Two equal gears keep the lobed rotors of a vacuum booster in step, turning opposite ways at 2380 rpm on shafts 152 mm apart; the lobes stand at 90° to each other and clear one another by only 0.36 at the tips. Each gear seats against a bearing's inner ring on a shaft of 40.02, with a key 10 wide, 3 proud and lying from 4 to 40 beyond that ring, in line with the rotor's lobes on both shafts, while a retainer plate 6 thick with a 78 opening surrounds the seat. The cover leaves a radius of 123 round each shaft, oil stands 65 below the lower one, starting torque reaches 70 N·m, and 24 gears are needed a year.

Equal gears at 152 centres need a pitch diameter of 152, so I choose 38 teeth of module 4. The count matters: a quarter turn is 9.5 teeth. With a tooth in line with the keyway, one gear shows a tooth where the other shows a gap, and the same part fits both rotors.

Teeth are thinned by 0.12, which gives the pair 0.24 of play at the pitch circle, less than the lobes' 0.36.

The face is 32 wide. If all 70 N·m went through the mesh, 921 N/(32 × 4 × 0.38) is 19 MPa at the root, so wear matters more than strength. I use 42CrMo4, hobbed and then nitrided, which hardens the flanks with little distortion. The bore is ground afterwards to 39.95, a shrink fit of 0.07 that lets nothing work loose beside the key.

A hub 54 across and 8 long passes through the retainer and holds the teeth 2 mm off it. The tips, at radius 80, dip 15 into the oil.

The model, in FreeCAD:

```python
"""Timing gear."""

import math
import FreeCAD as App
import Part
from FreeCAD import Vector

MODULE = 4
ROTOR_R = 76


def sin(degrees):
    return math.sin(math.radians(degrees))


def cos(degrees):
    return math.cos(math.radians(degrees))


def polar(r, degrees):
    return Vector(r * cos(degrees), r * sin(degrees), 0)


def gear(teeth, module=MODULE, backlash=0.3):
    """An involute spur gear's face, 20 degrees, with a tooth on +x."""
    pitch = module * teeth / 2
    base, root, tip = pitch * cos(20), pitch - 1.25 * module, pitch + module
    roll = lambda r: math.degrees(math.tan(math.acos(min(base / r, 1))) - math.acos(min(base / r, 1)))
    half = lambda r: 90 / teeth - math.degrees(backlash / 2 / pitch) + roll(pitch) - roll(r)
    flank = max(base, root + 0.5 * module)
    radii = [flank + (tip - flank) * f for f in (0, 0.15, 0.4, 0.7, 1)]
    foot = half(flank) + math.degrees(0.35 * module / root)

    def arc(r, start, end):
        return Part.Arc(polar(r, start), polar(r, (start + end) / 2), polar(r, end)).toShape()

    def involute(middle, side):
        curve = Part.BSplineCurve()
        curve.interpolate([polar(r, middle + side * half(r)) for r in radii])
        return curve.toShape()

    def root_fillet(middle, side):
        radius = 0.5 * module
        start, end = polar(root, middle + side * foot), polar(flank, middle + side * half(flank))
        chord = end - start
        sagitta = radius - math.sqrt(radius**2 - (chord.Length / 2) ** 2)
        bulge = Vector(chord.y, -chord.x, 0) * (side * sagitta / chord.Length)
        return Part.Arc(start, (start + end) * 0.5 + bulge, end).toShape()

    edges = []
    for middle in (360 * k / teeth for k in range(teeth)):
        edges += [
            root_fillet(middle, -1),
            involute(middle, -1),
            arc(tip, middle - half(tip), middle + half(tip)),
            involute(middle, 1),
            root_fillet(middle, 1),
            arc(root, middle + foot, middle + 360 / teeth - foot),
        ]
    return Part.Face(Part.Wire(edges))


JOURNAL = 40
HUB_BORE = JOURNAL - 0.05
KEYWAY_WIDTH, SHAFT_DEPTH, HUB_DEPTH = 10, 5, 3.2  # for a key 10 x 8 of DIN 6885, with 0.2 of room over it


piece = gear(round(2 * ROTOR_R / MODULE), backlash=0.12).extrude(Vector(0, 0, 32))
piece.translate(Vector(0, 0, 8))
piece = piece.fuse(Part.makeCylinder(54 / 2, 8))

bore = Part.makeCylinder(HUB_BORE / 2, 40)
keyway = Part.makeBox(
    SHAFT_DEPTH + HUB_DEPTH, KEYWAY_WIDTH, 40, Vector(JOURNAL / 2 - SHAFT_DEPTH, -KEYWAY_WIDTH / 2, 0)
)
piece = piece.cut(bore).cut(keyway)

result = piece.removeSplitter()
Part.show(result)
```
